The thigh of our walking exoskeleton is set to length by a slide on the side facing the wearer's leg. We need a guard over the slide's upper end, so it cannot catch skin or trousers. Forty a year.

Take the hip axis on the thigh link's inner face as datum; measure down, and inward to the leg. The link is 49 mm wide, with M3 threads 15 mm either side of its middle, 93 mm down. The slide is 42 mm wide and stands 8 mm proud. Its top moves between 152 and 102 mm down. Its two screws, with 8.5 mm heads, sit on the centre line at 160 and 190 and move up 50 with it. They must stay reachable.

A lower cover moves with the slide. Its top edge travels from 140 to 90 mm down, and it leaves 53 mm either side of the middle and 24 mm of depth inside. Above, the hip case swings past as low as 71 mm down.

This guard stays still while the lower cover passes over it, so it must fit inside that cover at every setting. It is 102 to 104 mm wide and 14 to 17 mm deep, against 106 and 24 available.

It runs from 84 to 148 mm down. The top clears the hip case by 13 mm. At the longest setting the bottom still overlaps the lower cover by 8 mm, so no gap opens but the slot for the length screws: 36 mm of it lies open above the lower cover's edge. The slide's top stays 12 mm below that edge. The top end is closed and rounded at 3 mm, the bottom is open for the slide.

Two M3 screws sit in bosses at 93 mm, just above the slide's highest position. A 12 mm wide slot on the centre line, open at the bottom and ending 104 mm down, leaves the length screws free to a key at each setting. The body is a smooth 1.5 mm shell, printed in nylon powder, with full rounded shoulders toward the leg.

The model, in CadQuery:

```python
"""Thigh upper cover. Stays on the link; the lower cover slides over it.
Origin on the hip axis, on the link's inner face: y up, so places down the thigh are negative, and z inward to the leg."""

import math
import cadquery as cq

LEG_TRAVEL = 50
CLEAR = {3: 3.4, 4: 4.5, 5: 5.5, 6: 6.6}
WALL = 1.5
ARCH = [(1, 0), (0.995, 0.3), (0.96, 0.6), (0.84, 0.84), (0.6, 0.96), (0.3, 0.995), (0, 1)]  # the cover's section, as shares of half width and depth


def both(*points):
    """Each point and its twin across x = 0."""
    return [(s * x, y) for x, y in points for s in (1, -1)]


def outline(*half):
    """A symmetric outline from its +x half."""
    return [*half, *[(-x, y) for x, y in half[::-1] if x]]


LINK_END = -226
SLIDE_SCREWS = (-160, -190)
THIGH_UPPER_ROWS, THIGH_UPPER_SCREWS = [(-148, 51, 17), (-116, 51.5, 16), (-84, 52, 14)], both((15, -93))


def drill(body, points, floor, d, depth):
    return body.cut(cq.Workplane("XY", origin=(0, 0, floor)).pushPoints(points).circle(d / 2).extrude(depth))


def panel(x0, x1, y0, y1, r, height):
    return (
        cq.Workplane("XY")
        .box(abs(x1 - x0), abs(y1 - y0), height, centered=(True, True, False))
        .edges("|Z")
        .fillet(r)
        .translate(((x0 + x1) / 2, (y0 + y1) / 2, 0))
    )


def row_at(rows, y):
    """Half width and depth of a cover at y, on a curve through its rows that never overshoots them."""
    k = max(i for i in range(len(rows) - 1) if i == 0 or rows[i][0] <= y)
    step = rows[k + 1][0] - rows[k][0]
    t, sizes = (y - rows[k][0]) / step, []
    for column in (1, 2):
        rates = [(b[column] - a[column]) / (b[0] - a[0]) for a, b in zip(rows, rows[1:])]
        slopes = [rates[0], *(2 * p * q / (p + q) if p * q > 0 else 0 for p, q in zip(rates, rates[1:])), rates[-1]]
        sizes.append((1 + 2 * t) * (1 - t) ** 2 * rows[k][column] + t * t * (3 - 2 * t) * rows[k + 1][column]
                     + t * (1 - t) * step * ((1 - t) * slopes[k] - t * slopes[k + 1]))
    return sizes


def vault(rows, inset=0, shut=None, edge=0):
    """A smooth body on z = 0 with full, rounded shoulders; inset gives the room inside it.
    shut: the end (0 or -1) that is closed, with that edge radius. The room runs out past an open end."""
    ends, sections = [rows[0][0], rows[-1][0]], []
    if inset:
        ends = [ends[0] + (inset if shut == 0 else -1), ends[1] - (inset if shut == -1 else -1)]
    for y in spaced(*ends, 16):
        half, depth = row_at(rows, y)
        flare = (row_at(rows, y + 0.5)[0] - half) * 2
        half, depth, foot = half - inset * math.hypot(1, flare), depth - inset, -1 if inset else 0
        points = [cq.Vector(half * x, y, depth * z if z else foot) for x, z in outline(*ARCH)]
        arch = cq.Edge.makeSpline(points, parameters=list(range(len(points))))
        base = cq.Edge.makeLine(cq.Vector(-half, y, foot), cq.Vector(half, y, foot))
        sections.append(cq.Wire.assembleEdges([arch, base]))
    body = cq.Workplane(obj=cq.Solid.makeLoft(sections))
    if edge:
        rim = max((e for e in body.edges().vals() if abs(e.Center().y - ends[shut]) < 0.01), key=lambda e: e.Length())
        body = body.newObject([rim]).fillet(edge - inset)
    return body


def spaced(first, last, count=12):
    return [first + (last - first) * i / (count - 1) for i in range(count)]


def screw_wells(body, skin, points, floor, m=3):
    """Bosses from a cover's skin down to the face it is screwed to, each with a well for the head over a 3 thick foot."""
    bosses = cq.Workplane("XY", origin=(0, 0, floor)).pushPoints(points).circle(m + 2).extrude(150).intersect(skin)
    body = drill(body.union(bosses), points, floor, CLEAR[m], 3)
    return drill(body, points, floor + 3, 2 * m + 0.6, 150)


cover = vault(THIGH_UPPER_ROWS, 0, -1, 3).cut(vault(THIGH_UPPER_ROWS, WALL, -1, 3))
cover = screw_wells(cover, vault(THIGH_UPPER_ROWS, WALL / 2), THIGH_UPPER_SCREWS, 0)
cover = cover.cut(panel(-6, 6, LINK_END, SLIDE_SCREWS[0] + LEG_TRAVEL + 6, 5, 40))  # way for the length screws

result = cover
```
